We need the front label of a voltage and current protector for household switchboards. It frames the readings, lamps and keys, and hides the edges of the parts behind it. Positions are in mm from the label's centre, x to the right and y up.

- Cover: a recess 33 x 42 with 1 mm corners, 0.3 deep, in a face curved from top to bottom at a radius of about 254. The label must not stand proud.
- Displays: two bodies of 22 x 12.4, centred at (3.6, 12.5) and (3.6, -1.5). Their lit digits stay within 9.6 either side of centre and are 7.3 high.
- Lamps: four of 3 mm diameter at x = -11.5, y = 15.6, 9.0, 2.4 and -4.2.
- Keys: four, 5.8 square, at x = ±3.5 and ±10.5, y = -13.5. They move in and out and must not rub.

A separate clear film behind it does the insulating. Indoor use, touched by hand; 200,000 a year.

Since another film insulates, this label only has to frame and cover. It is polyester film 0.25 mm thick, including the adhesive that holds it in the recess, and lies 0.05 mm below the rim of the 0.3 mm recess, so its edge doesn't catch a finger. At 32.6 x 41.6 mm it has 0.2 mm of play all round, and it follows the curve of the face.

The display windows are 20.7 x 10.6 mm. That is smaller than the 22 x 12.4 mm bodies, so their edges are hidden, while the digits, which reach 9.6 mm from centre, stay clear of an edge at 10.35 mm. The lamp holes are 2.4 mm and cover the rims of the 3 mm lamps.

Each key hole is 6.5 mm square, 0.35 mm clear of the key on every side while the label lies centred. At a pitch of 7 mm only 0.5 mm of film remains between two holes. Steel-rule blades can't stand that close together, so the outline is laser cut.

The key holes are this large because the label can lie off centre. Its 0.2 mm of play is more than the 0.15 mm that a 6.1 mm hole would leave round a key, so a label laid against one side of its recess would reach 0.05 mm into the key's path. The 6.5 mm holes keep 0.15 mm clear even then.

The model, in FreeCAD:

```python
"""Overlay. x and y run from the label's centre; z = 0 lies 65 mm behind the highest line of the curved face."""

import FreeCAD as App
import Part
from FreeCAD import Vector

WIDTH = 37
NOSE = 45
FACE = 65
CROWN = 1
PLAY = 0.2
CROWN_R = ((NOSE / 2) ** 2 + CROWN ** 2) / (2 * CROWN)
PANEL_W, PANEL_H, PANEL_D, OVERLAY_T = 33, 42, 0.3, 0.25
WINDOW_W, WINDOW_H, WINDOWS = 20.7, 10.6, [(3.6, 12.5), (3.6, -1.5)]
LAMP_D, LAMPS = 2.4, [(-11.5, 15.6 - 6.6 * i) for i in range(4)]
KEY_W = 5.8
KEYS = [(7 * (i - 1.5), -13.5) for i in range(4)]


def crown(depth=0):
    """All that lies deeper than depth under the curved face."""
    return Part.makeCylinder(CROWN_R - depth, 2 * WIDTH,
                             Vector(WIDTH, 0, FACE - CROWN_R), Vector(-1, 0, 0))


def pane(w, h, r, x=0, y=0):
    box = Part.makeBox(w, h, FACE + 1, Vector(x - w / 2, y - h / 2, 0))
    return box.makeFillet(r, [e for e in box.Edges if e.BoundBox.ZLength > 1])


def overlay_outline():
    outline = pane(PANEL_W - 2 * PLAY, PANEL_H - 2 * PLAY, 1)
    holes = [pane(WINDOW_W, WINDOW_H, 0.9, x, y) for x, y in WINDOWS]
    key_hole = KEY_W + 0.3 + 2 * PLAY  # clears the keys even when the label lies against a side of its recess
    holes += [pane(key_hole, key_hole, 0.8, x, y) for x, y in KEYS]
    holes += [Part.makeCylinder(LAMP_D / 2, FACE + 1, Vector(x, y, 0)) for x, y in LAMPS]
    return outline.cut(holes)


top = PANEL_D - OVERLAY_T
bottom = PANEL_D

part = overlay_outline()
part = part.common(crown(top))
part = part.cut(crown(bottom))

result = part.removeSplitter()
Part.show(result)
```
